- A robot's lower arm, cast in aluminium, is screwed to its shoulder reducer. This part lies between the screws' heads and the casting, and keeps the heads from sinking in.
- Screws: twelve M10, evenly spaced on a 108 mm circle, heads 16 mm across. Each is tightened to about 27 kN.
- The casting offers a flat, machined seat 138 mm across, at the bottom of an open pocket.
- A grease plug sits in the middle of that seat and must stay in reach.
- The screws are 40 mm long and pass 20 mm of aluminium. They need at least 15 mm in the reducer's threads.
- The joint carries 1,500 N·m at peak, reversing.
- 100 a year, indoors.

A bare M10 head bears on about 106 mm² round its clearance hole: 27 kN / 106 = 255 MPa, too much for cast aluminium that must hold its preload for years.

One steel ring under all twelve heads solves it. The load spreads at roughly 45° through 4.76 mm of S235, to a patch 25.5 mm across. Less the hole that is 416 mm², and the pressure falls to 65 MPa.

That patch also sets the ring's width, 26 mm: 134 mm outside, which fits the 138 mm seat, and 82 mm inside, which leaves the grease plug free. Neighbouring screws are 28 mm apart, so the patches don't overlap.

A thicker ring would take thread from the screws; this one leaves them 15.2 mm.

It is laser-cut with twelve 11 mm holes, tumbled and zinc-plated. One ring is also quicker to place in a pocket than twelve washers.

CAD program (build123d, mm):

```python
"""Shoulder ring."""

import math
from collections import namedtuple
from build123d import *

CLEAR = {3: 3.4, 4: 4.5, 5: 5.5, 6: 6.6, 8: 9, 10: 11, 12: 13.5}  # ISO 273 clearance holes
UP = (Align.CENTER, Align.CENTER, Align.MIN)


def polar(r, angle):
    return r * math.cos(math.radians(angle)), r * math.sin(math.radians(angle))


def drum(d, z0, z1, at=Plane.XY, points=((0, 0),), mode=Mode.ADD):
    with Locations(at.offset(z0)):
        with Locations(*points):
            Cylinder(d / 2, z1 - z0, align=UP, mode=mode)


def hollow(d, z0, z1, at=Plane.XY, points=((0, 0),)):
    drum(d, z0, z1, at, points, Mode.SUBTRACT)


Cycloid = namedtuple("Cycloid", "outer flange pcd bolt pilot depth body face carrier out_pcd out_angles out_bolt pin_angle")
CYCLOID_60 = Cycloid(183, 14, 168, 8, 150, 26, 150, 38, 134, 108, range(90, 450, 30), 10, 285)


def carrier_bolts(size):
    return [polar(size.out_pcd / 2, angle) for angle in size.out_angles]


SCREW_RING_T = 4.76  # steel rings spread the load of the screws' heads over the aluminium
size = CYCLOID_60
bolts = carrier_bolts(CYCLOID_60)
width = 26
thickness = SCREW_RING_T

with BuildPart() as plate:
    drum(size.out_pcd + width, 0, thickness)
    hollow(size.out_pcd - width, 0, thickness)
    hollow(CLEAR[size.out_bolt], 0, thickness, points=bolts)

result = plate.part
```
